Design the housing that carries a mower's drive wheel on the chassis and its gearbox behind. Datum: the wheel axis at the chassis wall's outer face, z outward, y up.

The plastic wall has a 60.4 mm opening and M5 inserts at (±38, 30) and (±21, -32). The gearbox seats at z -8 with a 24 mm spigot, 2 high, and three M4 screws on 25.5 mm radius at 0, 120 and 240°. The 15 mm wheel shaft runs in a needle bearing 27 × 16 (z 3 to 19) and a ball bearing 32 × 9 (z 24 to 33), behind a 20 × 32 × 7 seal.

A guard bracket with a 41 mm hole round the axis seats at z 7 on two M4 screws, also on 25.5 radius: at 30 and 90° on the left wheel, 90 and 150° on the right.

At worst the whole 200 N weight rests on one wheel, 66 mm out. Peak torque is 15 N m. Hose jets hit it. We need 4,000 a year, one design for both sides.

With 200 N at z 66 and bearing centres at 11 and 28.5, the ball bearing sees 200 × 55 / 17.5 = 630 N. Plastic would creep under that, so the housing is die-cast A380. All bearing seats are bored in one chucking, which puts them in line.

An 88 × 76 flange, 4 mm thick, takes the four M5 screws, and a 60 mm spigot centres it in the wall. The nose is 40 mm across at its root, which passes the bracket and leaves about 3.5 mm of wall round the 32 mm bore. A groove at z 33 takes a retaining ring, and the seal sits beyond it in the same bore.

The spigot is cored from behind, leaving bosses only where there are threads. Three bracket bosses at 30, 90 and 150° serve either side. An O-ring groove in the flange surrounds the opening; the M4 threads lie inside it, so they are blind.

CAD program (CadQuery, mm):

```python
"""Drive housing."""

import math
import cadquery as cq

SIDES = (1, -1)  # the signs of x


def tan(angle):
    return math.tan(math.radians(angle))


def polar(radius, angle):
    return radius * math.cos(math.radians(angle)), radius * math.sin(math.radians(angle))


def pairs(*spots):
    return [(s * x, y) for x, y in spots for s in SIDES]


SEAT_UNDER = 0.01
M4_BLIND = (4, 7.2, 3.3, 8.5)
DRIVE_SCREWS = pairs((38, 30), (21, -32))
SPIGOT_D, SPIGOT_L, BRACKET_Z, NOSE_Z = 60, 8, 7, 44
GEARBOX_R = 25.5
GEARBOX_HOLES = (0, 120, 240)
BRACKET_BOSSES = (30, 90, 150)


def section(points):
    """Half a section (radius, z), revolved about z."""
    return cq.Workplane("XZ").polyline(points).close().revolve(360, (0, 0, 0), (0, 1, 0))


def tapped(d, depth, drill, drill_depth):
    """A blind tapped hole into -z of the origin, with the drill's point."""
    return section([(0, 0), (d / 2, 0), (d / 2, -depth), (drill / 2, -depth), (drill / 2, -drill_depth), (0, -drill_depth - drill / 2 / tan(59))])


def ring(inner, outer, z0, z1, draft=0.0):
    """A ring, or a groove that narrows toward z1."""
    lean = abs(z1 - z0) * tan(draft)
    return section([(inner, z0), (outer, z0), (outer - lean, z1), (inner + lean, z1)])


def bored(profile):
    """What a boring bar takes out inside this profile (radius, z)."""
    return section([(0, profile[0][1]), *profile, (0, profile[-1][1])])


NEEDLE_Z = 3
BALL_Z = 24
BORE_32 = 32 / 2 - SEAT_UNDER
BORE_27 = 27 / 2 - 2 * SEAT_UNDER
DRIVE_BORE = [(16.5, NOSE_Z), (BORE_32, NOSE_Z - 0.5), (BORE_32, BALL_Z), (14, BALL_Z), (BORE_27, BALL_Z - 0.5), (BORE_27, NEEDLE_Z), (12, NEEDLE_Z), (12, -SPIGOT_L)]
DRIVE_GROOVE = (16.85, BALL_Z + 9, 1.3)  # DIN 472, 32 bore


def drive_housing_casting():
    spots = [polar(GEARBOX_R, a) for a in GEARBOX_HOLES + BRACKET_BOSSES]

    # flange, 88 x 76 with 8 mm corners
    casting = cq.Workplane("XY").rect(72, 60).offset2D(8).extrude(4, taper=2.4)

    # spigot and nose
    casting = casting.union(
        section([(0, -SPIGOT_L), (SPIGOT_D / 2 - 0.25, -SPIGOT_L), (SPIGOT_D / 2, 0), (20, 0), (20, 4), (19.2, NOSE_Z), (0, NOSE_Z)])
    )

    # hollow of the spigot, around the screw posts
    posts = cq.Workplane("XY", origin=(0, 0, -SPIGOT_L)).pushPoints(spots).circle(4).extrude(SPIGOT_L, taper=-3.5)
    casting = casting.cut(ring(15.5, SPIGOT_D / 2 - 3, -SPIGOT_L, 0, 4).cut(posts))

    # bracket bosses, 19 x 9 with 4 mm corners at the top
    height = BRACKET_Z - 3
    boss = (
        cq.Workplane("XY", origin=(GEARBOX_R, 0, 3))
        .rect(11, 1)
        .offset2D(4 + height * tan(4))
        .extrude(height, taper=4)
    )
    for a in BRACKET_BOSSES:
        casting = casting.union(boss.rotate((0, 0, 0), (0, 0, 1), a))

    # O-ring groove
    return casting.cut(ring(31.8, 34.7, 0, 1.5, 8))


radius, z, width = DRIVE_GROOVE
housing = (
    drive_housing_casting()
    .cut(bored(DRIVE_BORE))
    .cut(cq.Workplane("XY", origin=(0, 0, z)).circle(radius).extrude(width))
    .cut(cq.Workplane("XY", origin=(0, 0, -1)).pushPoints(DRIVE_SCREWS).circle(5.5 / 2).extrude(6))
)

# The threads are blind, as they lie inside the flange's O-ring.
thread = tapped(*M4_BLIND)
for a in GEARBOX_HOLES:
    housing = housing.cut(thread.rotate((0, 0, 0), (1, 0, 0), 180).translate((*polar(GEARBOX_R, a), -SPIGOT_L)))
for a in BRACKET_BOSSES:
    housing = housing.cut(thread.translate((*polar(GEARBOX_R, a), BRACKET_Z)))

result = housing
```
